Behind the stator of a servo motor, one housing carries the rear bearing, the brake and the signal plug. Its datum is the stator's rear face.

- Stator: octagon, 174 mm across flats, with a 146 mm spigot that reaches 9 mm in
- Ball bearing 6206 (62 × 16 mm) from 10 to 26 mm, 1.5 kN radial; it must slide, with a 1.5 mm wave spring behind it
- Brake: 110 mm across, standing on a face at 30 mm, three M4 screws on a 98 mm circle, 40 N m
- Cover with gasket at 60 mm: octagonal rim, 177 mm across flats, four M5 screws on a 164 mm circle at −22.5°
- Four M8 tie screws to the front, same circle, at 22.5°
- Signal socket M16 × 1.5, out of one flat
- At the four 45° corners, stay within 91 mm of the axis, for a key
- Needed: 1200 a year

The housing is a ring with a thick floor. The bearing sits in the floor from the front and the brake stands on it from behind, so one wall serves both. It is sand cast in A356 with the brake's recess and a through hole cored, then turned from both ends. The bearing's bore and the stator's recess are both cut from the front in one clamping, which keeps the bearing in line with the stator.

The bearing's bore is 62.04 mm, which lets the outer ring slide as the shaft warms. It runs to 27.5 mm to hold the spring, and a lip of 54 mm bore stops the spring there.

The outside is an octagon, 177 mm across flats at the rear, so the gasket has its whole rim. One degree of draft widens it toward the stator to 89.5 mm from axis to flat, still inside the 91 mm left for the key.

Tie screws and cover screws alternate in the eight corners. The socket's thread goes through the wall beside the brake.

CAD program (FreeCAD, mm):

```python
"""Main rear shield. Z = 0 is the motor's front flange face and Z points to the rear; the stator's rear face, from which the brief measures, is at Z = 125."""

import math
import FreeCAD as App
import Part
from FreeCAD import Vector

STOCK, DRAFT, DRILL_POINT = 3, 1, 140
PITCH = {4: 0.7, 5: 0.8}
TAP_DRILL = {4: 3.3, 5: 4.2}
CLEAR = {8: 9}
FLOAT = 0.04
BEARING_SPRING = 1.5
COVER_PROUD = 1.5

square = 174
z0, z1 = 125, 185
recess = (146, 10)
rear = (30, 62, 16)
brake = (25, 110, 40)
tie_r, tie = 82, 8
brake_z = z1 - 30


def polar(r, angle):
    return r * math.cos(math.radians(angle)), r * math.sin(math.radians(angle))


def ring(r, count, z, start=0):
    return [Vector(*polar(r, start + 360 * k / count), z) for k in range(count)]


def spin(points):
    """Revolves a section, given as (r, z), about Z."""
    corners = [Vector(r, 0, z) for r, z in points]
    face = Part.Face(Part.makePolygon(corners + corners[:1]))
    return face.revolve(Vector(0, 0, 0), Vector(0, 0, 1), 360)


def octagon(z, proud, r=5):
    """A square with its corners cut off and rounded, standing proud of the stator."""
    corner = square * 0.293
    far = square / 2 - r
    near = square - corner - r * math.sqrt(2) - far
    centres = [(far, near), (near, far), (-near, far), (-far, near),
               (-far, -near), (-near, -far), (near, -far), (far, -near)]
    arcs = [Part.makeCircle(r + proud, Vector(x, y, z), Vector(0, 0, 1), 45 * k, 45 * (k + 1))
            for k, (x, y) in enumerate(centres)]
    edges = []
    for a, b in zip(arcs, arcs[1:] + arcs[:1]):
        edges += [a, Part.LineSegment(a.valueAt(a.LastParameter), b.valueAt(b.FirstParameter)).toShape()]
    return Part.Wire(edges)


def rear_shield_proud(z):
    """How far the drafted shield stands outside the stator; its rear face carries the whole rim of the cover."""
    return COVER_PROUD + (z1 - z) * math.tan(math.radians(DRAFT))


def tap(d, depth):
    """A thread and its core drill, with z = 0 on the face."""
    core, above = TAP_DRILL[d] / 2, STOCK + 1
    end = -depth - 3 * PITCH[d]
    tip = end - core / math.tan(math.radians(DRILL_POINT / 2))
    return spin([(0, above), (d / 2, above), (d / 2, -depth), (core, -depth), (core, end), (0, tip)])


casting = Part.makeLoft([octagon(z, rear_shield_proud(z)) for z in (z0, z1)], True, True)

seat = z0 + recess[1]
floor = seat + rear[2] + BEARING_SPRING  # the rear bearing floats, and a wave spring preloads both
wide = recess[0] / 2
bearing = (rear[1] + FLOAT) / 2
shoulder = (rear[1] - 8) / 2
c = 0.5  # chamfer of the edges that stand out
bore = spin([
    (0, z0), (wide + c, z0), (wide, z0 + c), (wide, seat),
    (bearing + c, seat), (bearing, seat + c), (bearing, floor),
    (shoulder + c, floor), (shoulder, floor + c), (shoulder, brake_z - c), (shoulder + c, brake_z),
    (wide, brake_z), (wide, z1 - c), (wide + c, z1), (0, z1),
])

# Tie rod holes, cover screws and brake screws
cuts = [Part.makeCylinder(CLEAR[tie] / 2, z1 - z0 + 2, Vector(p.x, p.y, z0 - 1))
        for p in ring(tie_r, 4, z1, start=22.5)]
cuts += [tap(5, 14).translated(p) for p in ring(tie_r, 4, z1, start=-22.5)]
cuts += [tap(4, 9).translated(p) for p in ring(brake[1] / 2 - 6, 3, brake_z, start=30)]

# Signal socket, M16 x 1.5, through the wall into the brake recess
socket_y = -square / 2 - COVER_PROUD - 0.4
cuts.append(Part.makeCylinder(16 / 2, 20 + STOCK + 1,
                              Vector(0, socket_y - STOCK - 1, (brake_z + z1) / 2), Vector(0, 1, 0)))

result = casting.cut(bore).cut(cuts)
Part.show(result)
```
